On the countershaft of a drive wheel's gearbox, this gear takes the motor's drive and also clamps a roller bearing's inner ring through a support washer. With the washer's face as zero, the motor pinion spans −2 to 13 mm, has 17 teeth of module 1.25 and runs 60 mm away; the shaft's seat is 17.03 mm with a 5 × 5 × 10 mm key centred at 6 mm, the next bearing begins at 14 mm, and the room round the gear has a radius of 52.5 mm. It runs in grease and carries up to 53 N m on the shaft; yearly need, 400.

The centres and the pinion settle the teeth: 2 × 60 / 1.25 − 17 = 79. The tips then lie at 50.6 mm radius, 1.9 mm inside the room.

The gear is a plain disc, 12 mm wide. That keeps it within the pinion's length, with 1 mm or more to spare at each end, and 2 mm short of the next bearing. Its flat face bears on the support washer.

At 53 N m the teeth carry 53 / 0.0494 = 1.07 kN. I use 16MnCr5, turned, hobbed and case hardened, with the bore ground to 17 mm afterwards.

The 0.03 mm of interference presses with about 176 MPa, and at a friction of 0.12, over the 11 mm between the bore's chamfers, it holds some 105 N m before the keyway is allowed for. So the fit carries the torque, and the key, in a keyway 2.3 mm deep, is there as a backup.

CAD program (FreeCAD, mm):

```python
"""B large gear. The support washer's face, the brief's zero, is at z = 57 here."""

import FreeCAD as App
import Part
from FreeCAD import Vector
from math import acos, cos, degrees, pi, radians, sin, tan

EDGE = 0.5  # lead-in on turned edges
ON_Z = Vector(0, 0, 1)


def polar(r, angle, z=0):
    return Vector(r * cos(radians(angle)), r * sin(radians(angle)), z)


def turned(points):
    """Round piece from its half section in the XZ plane."""
    half = Part.Face(Part.makePolygon(points + points[:1]))
    return half.revolve(Vector(0, 0, 0), ON_Z, 360)


def half_tooth(module, teeth, backlash, r):
    """Half the angle, in degrees, that an involute tooth fills at radius r."""
    pressure = radians(20)
    slope = acos(module * teeth / 2 * cos(pressure) / r)
    at_pitch = (pi / 2 - backlash / module) / teeth
    return degrees(at_pitch + tan(pressure) - pressure - tan(slope) + slope)


def gear_outline(module, teeth, backlash, z, dedendum=1.25, addendum=1.08):
    """All teeth, a little higher than the blank; one tooth points along +x."""
    pitch_r = module * teeth / 2
    root, tip = pitch_r - module * dedendum, pitch_r + module * addendum
    flank = [(r, half_tooth(module, teeth, backlash, r)) for r in (root, (root + tip) / 2, tip)]
    edges, step = [], 360 / teeth
    for k in range(teeth):
        rising, falling = ([polar(r, k * step + side * a, z) for r, a in flank] for side in (-1, 1))
        floor = [polar(root, k * step + a, z) for a in (flank[0][1], step / 2, step - flank[0][1])]
        edges += [
            Part.Arc(*rising).toShape(),
            Part.LineSegment(rising[2], falling[2]).toShape(),
            Part.Arc(*falling[::-1]).toShape(),
            Part.Arc(*floor).toShape(),
        ]
    return Part.Wire(edges)


# DIN 6885 A parallel key, on the +x side of its shaft
KEY_WIDTH = 5
KEY_ROOM = 2.3  # into the hub

MODULE = 1.25
TEETH = 79
Z0, Z1 = 57, 69
BACKLASH = 0.06 * MODULE
B_GEAR_SEAT = 17

tip_r = MODULE * (TEETH + 2) / 2
bore_r = B_GEAR_SEAT / 2

# The blank's seam lies in the tooth gap at -x
blank = turned([
    Vector(0, 0, Z0),
    Vector(-tip_r + EDGE, 0, Z0),
    Vector(-tip_r, 0, Z0 + EDGE),
    Vector(-tip_r, 0, Z1 - EDGE),
    Vector(-tip_r + EDGE, 0, Z1),
    Vector(0, 0, Z1),
])
teeth = Part.Face(gear_outline(MODULE, TEETH, BACKLASH, Z0)).extrude(Vector(0, 0, Z1 - Z0))
gear = blank.common(teeth)

# The bore's seam lies in the keyway at +x
bore = turned([
    Vector(0, 0, Z0),
    Vector(bore_r + EDGE, 0, Z0),
    Vector(bore_r, 0, Z0 + EDGE),
    Vector(bore_r, 0, Z1 - EDGE),
    Vector(bore_r + EDGE, 0, Z1),
    Vector(0, 0, Z1),
])
keyway = Part.makeBox(bore_r + KEY_ROOM, KEY_WIDTH, Z1 - Z0, Vector(0, -KEY_WIDTH / 2, Z0))
gear = gear.cut(bore).cut(keyway)

result = gear
Part.show(result)
```
